A box with two roller decks stands on a mobile robot's central pedestal. Two of these parts carry the box's side sills across to the pedestal.

Datum: middle of the part's length, at the height of the pedestal's top; x along the part, z up, in mm.

- Pedestal top: a flat plate at z = 0, reaching x = ±173 along this line, with M10 threads at x = ±60 and ±140. An 8 mm dowel stands 10 high at x = 100.
- On the second part's line the dowel is at x = -100 instead. The two parts must be interchangeable.
- Sills: steel, tops at z = 0, x from 250 to 290 on each side, joined for good.
- A roller deck lies on top at z = 30, and is slid in crosswise.
- Load: 800 N down at each end during a stop.
- The box must unbolt from above.
- 1,000 a year.

Height is set by the deck above, so a 30 x 30 x 2.5 square tube fits exactly. It is sawn, drilled and welded onto the sills.

The weak section is at the outer bolt, x = 140, where both walls are drilled. The load presses the tube onto the pedestal's edge at x = 173, and inward of that edge the moment grows no further. From the edge to the sill's middle is 97 mm: 800 x 97 = 78 N m at most. With the holes taken out, about 1,200 mm³ of section modulus remains, so 65 MPa, well under half of S235's yield.

The bolts must not stand above the tube, because the deck slides in over it. Each goes down through an 18 mm hole in the top wall and clamps the bottom wall through an 11 mm one, so its head stays inside.

Dowel holes are 8.8 mm, at both x = 100 and x = -100, so the tube fits either way round. It is 564 mm long, 8 mm short of each sill's outer face, which leaves a ledge for the end weld.

The model, in CadQuery:

```python
"""Base tube. The origin is the middle of the tube's section, 15 above the pedestal's top."""

import cadquery as cq

CLEAR = {3: 3.4, 4: 4.5, 5: 5.5, 6: 6.6, 8: 9, 10: 11}  # ISO 273 clearance holes
ADAPTER_BOLTS_X, DOWEL_X = (-140, -60, 60, 140), 100
TUBE = 30
TUBE_WIDE = 40
TUBE_WALL = 2.5
TUBE_R = 3
FRAME_IN = 250
FRAME_OUT = FRAME_IN + TUBE_WIDE


def rounded_bar(length, w, h, r):
    return cq.Workplane("XY").box(length, w, h).edges("|X").fillet(r)


length = 2 * (FRAME_OUT - 8)
bore = rounded_bar(length, TUBE - 2 * TUBE_WALL, TUBE - 2 * TUBE_WALL, TUBE_R - TUBE_WALL)
top = cq.Workplane("XY", origin=(0, 0, TUBE / 2))
bottom = cq.Workplane("XY", origin=(0, 0, -TUBE / 2))

tube = (
    rounded_bar(length, TUBE, TUBE, TUBE_R)
    .cut(bore)
    .copyWorkplane(top)
    .pushPoints([(x, 0) for x in ADAPTER_BOLTS_X])
    .circle(18 / 2)
    .cutBlind(-TUBE_WALL)
    .copyWorkplane(bottom)
    .pushPoints([(x, 0) for x in ADAPTER_BOLTS_X])
    .circle(CLEAR[10] / 2)
    .cutBlind(TUBE_WALL)
    .copyWorkplane(bottom)
    .pushPoints([(s * DOWEL_X, 0) for s in (1, -1)])
    .circle(8.8 / 2)
    .cutBlind(TUBE_WALL)
)

result = tube
```
